A track's gearbox hangs on its output shaft, and an arm keeps it from turning. The arm ends in a rubber bush, and this part ties that bush to the frame.

- The frame member is a 50 mm square steel tube lying across the machine, with 6 mm outer corner radii.
- The bush's axis is parallel to the tube, 32 mm behind its rear face and level with its mid-height.
- The bush has a 12.1 mm bore for an M12 bolt, and an 18 mm end face that must bear flat on this part. The arm's own mid-plane lies 12 mm from that face.
- Load: 2.3 kN up or down at the arm, from peak drive torque and the gearbox's weight, reversing with the direction of travel.
- Outdoors under the machine, in mud. 600 a year.

A flat lug standing on the tube's rear face is the shortest path for the load. It is cut by laser from 8 mm S235, tumbled to take off the edges, and welded on.

The tube is flat only between its corner radii, 50 - 2 x 6 = 38 mm, so the lug is 38 mm high and its whole root meets flat metal. Bending at that root is 2,300 x 32 / (8 x 38² / 6) = 38 MPa. The arm also pulls 12 + 4 = 16 mm beside the lug's mid-plane, which twists it: 2,300 x 16 / (0.29 x 38 x 8²) = 52 MPa. Both are modest for a load that reverses.

The hole is 12.5 mm for the M12 bolt. The lug runs 24 mm past its centre, with 12 mm corner radii, so the bush's 18 mm end face has metal all round.

The part in CadQuery (millimetres):

```python
"""Arm lug, drawn flat: x runs to the machine's rear, y up, and z through the thickness. The tube's rear face is at x = 363, its mid-height at y = 155."""

import cadquery as cq

BEAM = 50
BEAM_R = 6
POST_X = (-282, -90, 338)
POST_Z = 155
PLATE_T = 8
ARM_EYE = (395, POST_Z)
ARM_EYE_R = 24
ARM_BUSH = (12, 30, 24)

root, (x, z) = POST_X[2] + BEAM / 2, ARM_EYE
lug = (
    cq.Workplane("XY")
    .moveTo(root, z - BEAM / 2 + BEAM_R)
    .rect(x + ARM_EYE_R - root, BEAM - 2 * BEAM_R, centered=False)
    .extrude(PLATE_T)
    .edges("|Z and >X")
    .fillet(12)
    .faces(">Z")
    .workplane(origin=(x, z, PLATE_T))
    .hole(ARM_BUSH[0] + 0.5)
)

result = lug
```
